This part is the floor, front and rear of a bench stirrer's case. A cover closes top and sides.
- Datum: case centre on the bench; x right, y rearward, z up, in mm.
- Cover: 228.4 between sides, roof underside z 99.2. Its 4 mm pins hang to z 91.2 at (±100, ±70.5) and must steady both walls. M4 screws enter its nuts from below at (±104.2, ±32).
- Feet: M4 at (±92, ±62), 9 high.
- Front cut-outs (x, z): controller 68.2 square (-51, 53.3); potentiometer 7.3 (28.5, 54), peg 3 (20.5, 54); switch 22.2 x 30 (83, 54.5).
- Rear: inlet 27.4 x 31.4 (48, 62); jack 6.3 (-2, 82); vents.
- Circuit board: M3 at x 7.5 and 88.5, y -26.5 and 30.5.
- Mains earth: an M4 x 12 weld stud, upright on the floor at (15, 58).
- Cable ties: on the floor at (30, -44), (-10, -36) and (-50, 58).
- Stand post: M4 at (76, 57), 7.5 N sideways; its 22 mm washer fills z 97.2 to 99.2.
- 4,000 a year.

One sheet has to carry every panel unit, stand on the feet and meet the cover's pins. I laser cut it from 0.8 mm DC01, bend it, weld on the earth stud and powder coat it with the stud masked, so that the earth lead meets bare metal; 4,000 a year would be slow to repay press tools this large.

The floor takes the post's 7.5 N in its own plane, where thin sheet is stiff. The walls can bend across theirs, so each has 11 mm flanges at its ends and an 11 mm lip along its top. The lips are slotted 8 x 4.6 mm for the 4 mm pins: close across the wall, to steady it, and loose along it. The 0.6 mm of play leaves room for paint.

At 227 mm wide the chassis clears the cover by 0.7 mm a side, and the lips stop 0.6 mm below the roof. The rear lip would foul the post's washer by 2 mm, so a notch 28 mm long and 5 mm deep clears it by 3 mm. Reliefs of 2.5 mm keep the flanges away from the floor and lip bends. Ten slots, 24 x 3 mm, vent the rear.

CAD program (build123d, mm):

```python
"""Chassis."""

from build123d import *

UP = (Align.CENTER, Align.CENTER, Align.MIN)
CUT = Mode.SUBTRACT
CLEAR = {3: 3.4, 4: 4.5, 6: 6.6}  # clearance holes by thread
SHEET, BEND_R = 0.8, 1
CASE_W = 230
TOP_Z = 100
CHASSIS_W, PANEL_Y, CHASSIS_TOP, LIP, CORNER_RELIEF = 227, 77, 98.6, 11, 2.5
PIN_SLOT = (8, 4.6)
WALL_PINS = [(x, y) for x in (-100, 100) for y in (-70.5, 70.5)]
LIP_NOTCH = (28, 5)  # clears the stand's washer
TIES, TIE_SLOT, TIE_PITCH = [(30, -44), (-10, -36), (-50, 58)], (5, 2), 6  # cable ties go round bars in the floor
FOOT_H = 9
FLOOR_Z = FOOT_H + SHEET
FEET = [(x, y) for x in (-92, 92) for y in (-62, 62)]
LUG_HOLE = 10
CASE_HOLE = 5
LUG_X, LUG_Y = CASE_W / 2 - SHEET, 32
CASE_SCREWS = [(s * (LUG_X - LUG_HOLE), y) for s in (-1, 1) for y in (-LUG_Y, LUG_Y)]
VENT, VENT_AT, VENT_PITCH, VENTS = (24, 3), (-90, 70), 7, 10  # slots in the rear wall
CONTROLLER_AT, CONTROLLER_CUT = (-51, 53.3), 68.2  # IEC 61554
KNOB_AT, POT_HOLE, POT_PEG, PEG_HOLE = (28.5, 54), 7.3, 8, 3
SWITCH_AT, SWITCH_CUT = (83, 54.5), (22.2, 30)  # for a 22 x 30 snap-in rocker
INLET_AT, INLET_CUT = (48, 62), (27.4, 31.4)  # fused IEC 60320 C14 inlet for a stock mains cord
JACK_AT, JACK_HOLE = (-2, 82), 6.3  # 3.5 mm probe socket
SPEED_AT = (48, 2)
PILLARS = [(x, y) for x in (-40.5, 40.5) for y in (-28.5, 28.5)]
ROD_X = 76
ROD_Y = 57


def strip(points, radius, thickness, plane):
    """The section of a formed sheet: the points are its left face."""
    with BuildSketch(plane) as section:
        with BuildLine():
            FilletPolyline(*points, radius=radius)
            offset(amount=thickness, side=Side.RIGHT, kind=Kind.INTERSECTION)
        make_face()
    return section.sketch


def floor_holes():
    with BuildSketch() as holes:
        with Locations(*FEET):
            Circle(CLEAR[4] / 2)
        with Locations(*CASE_SCREWS, (ROD_X, ROD_Y)):
            Circle(CASE_HOLE / 2)
        with Locations(SPEED_AT), Locations(*PILLARS):
            Circle(CLEAR[3] / 2)
        with Locations(*TIES), GridLocations(0, TIE_PITCH, 1, 2):
            SlotOverall(*TIE_SLOT)
    return holes.sketch


def lip_holes():
    with BuildSketch() as holes:
        with Locations(*WALL_PINS):
            SlotOverall(*PIN_SLOT)
        with Locations((ROD_X, PANEL_Y - LIP)):
            RectangleRounded(LIP_NOTCH[0], 2 * LIP_NOTCH[1], 3)
    return holes.sketch


x, y = CHASSIS_W / 2, PANEL_Y
outside = [(y - LIP, CHASSIS_TOP), (y, CHASSIS_TOP), (y, FOOT_H), (-y, FOOT_H), (-y, CHASSIS_TOP), (LIP - y, CHASSIS_TOP)]
flanged_wall = strip([(-x, y - LIP), (-x, y), (x, y), (x, y - LIP)], BEND_R + SHEET, SHEET, Plane.XY)
with BuildPart() as part:
    extrude(strip(outside, BEND_R + SHEET, SHEET, Plane.YZ), x, both=True)
    with GridLocations(2 * x, 2 * y, 2, 2):
        Box(2 * CORNER_RELIEF, 2 * LIP, TOP_Z, align=UP, mode=CUT)
    with BuildSketch(Plane.XY.offset(FOOT_H + CORNER_RELIEF)):
        add([flanged_wall, flanged_wall.rotate(Axis.Z, 180)])
    extrude(amount=CHASSIS_TOP - FOOT_H - 2 * CORNER_RELIEF)
    with BuildSketch(Plane.XZ.offset(PANEL_Y)):
        with Locations(CONTROLLER_AT):
            Rectangle(CONTROLLER_CUT, CONTROLLER_CUT)
        with Locations(SWITCH_AT):
            Rectangle(*SWITCH_CUT)
        with Locations(KNOB_AT):
            Circle(POT_HOLE / 2)
            with Locations((-POT_PEG, 0)):
                Circle(PEG_HOLE / 2)
    extrude(amount=-SHEET, mode=CUT)
    with BuildSketch(Plane.XZ.offset(-PANEL_Y)):
        with Locations(INLET_AT):
            Rectangle(*INLET_CUT)
        with Locations(JACK_AT):
            Circle(JACK_HOLE / 2)
        with Locations(*[(VENT_AT[0] + n * VENT_PITCH, VENT_AT[1]) for n in range(VENTS)]):
            SlotOverall(*VENT, rotation=90)
    extrude(amount=SHEET, mode=CUT)
    for z, holes in ((FLOOR_Z, floor_holes()), (CHASSIS_TOP, lip_holes())):
        with BuildSketch(Plane.XY.offset(z)):
            add(holes)
        extrude(amount=-SHEET, mode=CUT)

result = part.part
```
